- This part covers the GPS chip antenna on the narrow neck of a circuit board and ties the neck to the film flag stuck behind it.
- Datum: middle of the board's foot, x right, y up, heights from the board's back, in mm.
- The neck's edges are at x = ±4, and its front face is at height 0.8.
- The antenna is 2 wide and 1.2 high, centred on x = 0, from y = 80.5 to 87.5. Nothing conductive may lie on it.
- Left of the neck the flag's sticky front is at height 0. Its edge comes in to x = -5.4 at y = 88.
- Right of the neck a cover film lies on the flag from x = 4.6 outwards, its face at height 0.2.
- Air down to -50 °C, strong sun; 20 a year.

Plastic film is transparent to the GPS signal, so a strip of 0.06 mm adhesive PET can lie straight on the antenna. It is laser-cut off the roll as a plain rectangle and shaped over the neck by finger.

The strip is 8 mm wide, from y = 80 to 88, which covers the antenna with 0.5 mm to spare at each end. It climbs from the flag past the neck's edge, crosses the antenna's top at height 2.0, and comes down on the cover film.

On the right it runs on to x = 8 and has about 3 mm of flat landing. On the left it runs out to x = -8, which gives about 3 mm of flat landing, as on the right. If it ended at x = -5.4, where the flag's edge comes in, its bend would leave only about 0.35 mm of flat film, and this side would peel first. The adhesive on the antenna's top and the flag's own sticky face help to hold it. But a strip laid by finger can be 0.5 mm off, and then no flat film would be left on the flag.

The longer end needs flag under it. Before the strip is made, the flag's designer must move the flag's edge out to x = -8 or further all the way from y = 80 to 88. On a flag that still comes in to x = -5.4 at y = 88, up to 2.6 mm of the strip's end would hang free with its adhesive bare.

The model, in build123d:

```python
"""Neck tape. Here y starts at the strip's lower edge, 80 above the board's foot; x and heights are the brief's."""

from build123d import *

BOARD_T = 0.8
ANTENNA_W = 2
ANTENNA_H = 1.2
DIPOLE_D = 0.14  # enamelled aerial wire between flag and cover film: the cover lies at this height
TAPE_T, FOLD_R = 0.06, 0.5
NECK_TAPE_FROM, NECK_TAPE_TO, NECK_TAPE_LEFT, NECK_TAPE_RIGHT = 80, 88, -8, 8  # the flag must reach as far left
SECOND_LAYER = DIPOLE_D + TAPE_T


def over(y, z):
    """A point in the middle of a film that lies on a face at height z."""
    return (y, z + TAPE_T / 2)


NECK_EAVE_X, NECK_LAND_X = 4.2, 4.8
NECK_DRAPE = [
    over(NECK_TAPE_LEFT, 0), over(-NECK_LAND_X, 0), over(-NECK_EAVE_X, BOARD_T),
    over(-ANTENNA_W / 2, BOARD_T + ANTENNA_H), over(ANTENNA_W / 2, BOARD_T + ANTENNA_H),
    over(NECK_EAVE_X, BOARD_T), over(NECK_LAND_X, SECOND_LAYER), over(NECK_TAPE_RIGHT, SECOND_LAYER),
]
NECK_RADII = [FOLD_R] * 6


def film_section(drape, radii):
    """A film seen on edge: its middle line, rounded at each fold, with half the thickness to each side."""
    with BuildSketch() as section:
        with BuildLine(mode=Mode.PRIVATE) as middle:
            FilletPolyline(*drape, radius=radii)
        trace(middle.edges(), line_width=TAPE_T)
    return section.sketch


drape = NECK_DRAPE
radii = NECK_RADII
width = NECK_TAPE_TO - NECK_TAPE_FROM
corner = None

with BuildPart() as strip:
    extrude(Plane.XZ * film_section(drape, radii), amount=width, dir=(0, 1, 0))
    if corner:
        end = drape[-1][0]
        with BuildSketch():
            Polygon((end - corner[0], 0), (end, 0), (end, corner[1]), align=None)
        extrude(amount=BOARD_T, mode=Mode.SUBTRACT)

result = strip.part
```
